- Fixed base of a bench scale, 2,000 a year. Datum: plan centre, underside of the floor; y runs to the rear.
- Feet: M8 weld nuts with 10.4 mm collars at (±128, ±179). One foot may carry 490 N.
- Overload stops: M6 screws at (±124, ±150), 240 N each, in 10 mm square weld nuts without collars on top of the floor, with jam nuts tightened from below.
- Two stiffening channels, 26 mm wide and 382 mm long, lie at x = ±37 between the end walls.
- Load-cell seat: 48 x 46 mm plate at (0, 59.5). Four 13.4 mm screw heads on 25 x 19 mm are reached from below.
- Stop plate at (0, -59.5), with an M6 nut reached from below.
- A flat column bracket bolts underneath: M6 clinch nuts, 8.7 mm holes, at (±37, 140) and (±37, 176). A 5 mm cable drops through between y = 138 and 176.
- Cable clip: M4 clinch nut, 5.4 mm hole, at (-10, 124).
- A moving skirt, 297.6 x 397.6 mm inside with 0.8 mm play, must clear it by 3 mm.
- Hosed daily; must drain.

The skirt sets the outline. At 286 x 388 mm the gaps are 5.8 and 4.8 mm, or 5 and 4 mm once the play is used up.

I laser-cut and fold it from 2.5 mm 304, which stands the washing and welds to the channels. The 22 mm rims point up. That leaves the underside flat for the bracket and lets a spanner reach the jam nuts from the side. It also makes a basin, so two 54 x 268 mm windows drain the outer floor, and two smaller ones drain the strip between the channels.

A 40 x 34 mm window exposes the four cell screws, whose heads span 38.4 x 32.4 mm, while the seat plate still rests on its edges. A 22 mm hole admits a socket to the centre nut. The foot holes are 10.5 mm, to centre the nut collars. The stop holes are only 6.6 mm, so each jam nut keeps a seat.

The model, in FreeCAD:

```python
"""Lower frame."""

import FreeCAD as App
import Part
from FreeCAD import Vector

THICK = 2.5
SEAM = 0.2  # gap of a folded corner before it is welded
CLEAR = {4: 4.5, 6: 6.6}  # clearance holes
CLINCH = {4: (5.4, 7.9, 2), 6: (8.7, 11, 4)}  # self-clinching nuts, of the hardened grade for stainless sheet: hole, body, height
FOOT_X, FOOT_Y = 128, 179
COLLAR_HOLE = 10.5  # takes the centring collar of a DIN 929 M8 weld nut
LOWER_W = 286
LOWER_D = 388
RIM_H = 22
CHANNEL_X = 37
DRAIN_W = 54
DRAIN_X = 83
LOWER_DRAIN_L = 268
DRAIN_R = 5
MID_DRAIN, MID_DRAIN_Y, CELL_DRAIN = (36, 70), 128, (36, 60)  # the drain windows between the channels
BOLT_ACCESS, NUT_ACCESS = (40, 34), 22
STOP_X = 124
STOP_Y = 150
CLIP_Y = 124
CLIP_REACH = 10
BOLT_Y = 59.5
BRACKET_BOLTS = [(x, y) for x in (-CHANNEL_X, CHANNEL_X) for y in (140, 176)]
DUCT_W = 12
DUCT_FROM = 138
DUCT_TO = 176


def corners(x, y):
    return [(-x, -y), (x, -y), (-x, y), (x, y)]


DRAINS = [(-DRAIN_X, 0), (DRAIN_X, 0)]
LOWER_HOLES = [(COLLAR_HOLE, corners(FOOT_X, FOOT_Y)), (CLEAR[6], corners(STOP_X, STOP_Y)), (CLINCH[6][0], BRACKET_BOLTS),
               (CLINCH[4][0], [(-CLIP_REACH, CLIP_Y)]), (NUT_ACCESS, [(0, -BOLT_Y)])]
LOWER_WINDOWS = [((DRAIN_W, LOWER_DRAIN_L), DRAINS), (MID_DRAIN, [(0, -MID_DRAIN_Y)]), (CELL_DRAIN, [(0, 0)]),
                 (BOLT_ACCESS, [(0, BOLT_Y)]), ((DUCT_W, DUCT_TO - DUCT_FROM), [(0, (DUCT_FROM + DUCT_TO) / 2)])]


def block(width, depth, height, x=0, y=0, z=0):
    """A box centred on x and y that stands on z."""
    return Part.makeBox(width, depth, height, Vector(x - width / 2, y - depth / 2, z))


def round_bottom(box, radius):
    """Rounds the two bottom edges that run along y."""
    middle = box.CenterOfMass.z
    edges = [e for e in box.Edges
             if abs(e.Vertexes[0].Y - e.Vertexes[1].Y) > 1e-6 and e.CenterOfMass.z < middle]
    return box.makeFillet(radius, edges)


def bent(width, length, height, t):
    """A strip along y that is bent up at both sides, by its outside width and height."""
    outside = round_bottom(block(width, length, height), 2 * t)
    inside = round_bottom(block(width - 2 * t, length, height - t, z=t), t)
    return outside.cut(inside)


def folded_box(width, depth, height, t):
    """A floor with four walls folded up. The side walls lap the end walls."""
    ends = bent(depth, width - 2 * (t + SEAM), height, t).rotated(Vector(0, 0, 0), Vector(0, 0, 1), 90)
    notches = [block(4 * t, 1000, 2 * t, x=x) for x in (-width / 2, width / 2)]
    side_bends = bent(width, depth - 4 * t, 3 * t, t)
    side_walls = [block(t, depth, height - 2 * t, x=x, z=2 * t)
                  for x in (-(width - t) / 2, (width - t) / 2)]
    return ends.cut(notches).multiFuse([side_bends] + side_walls).removeSplitter()


piece = folded_box(LOWER_W, LOWER_D, RIM_H, THICK)

for size, places in LOWER_WINDOWS:
    for x, y in places:
        window = block(size[0], size[1], THICK, x, y)
        upright = [e for e in window.Edges if abs(e.Vertexes[0].Z - e.Vertexes[1].Z) > 1e-6]
        piece = piece.cut(window.makeFillet(DRAIN_R, upright))

for d, places in LOWER_HOLES:
    for x, y in places:
        piece = piece.cut(Part.makeCylinder(d / 2, THICK, Vector(x, y, 0)))

result = piece.removeSplitter()
Part.show(result)
```
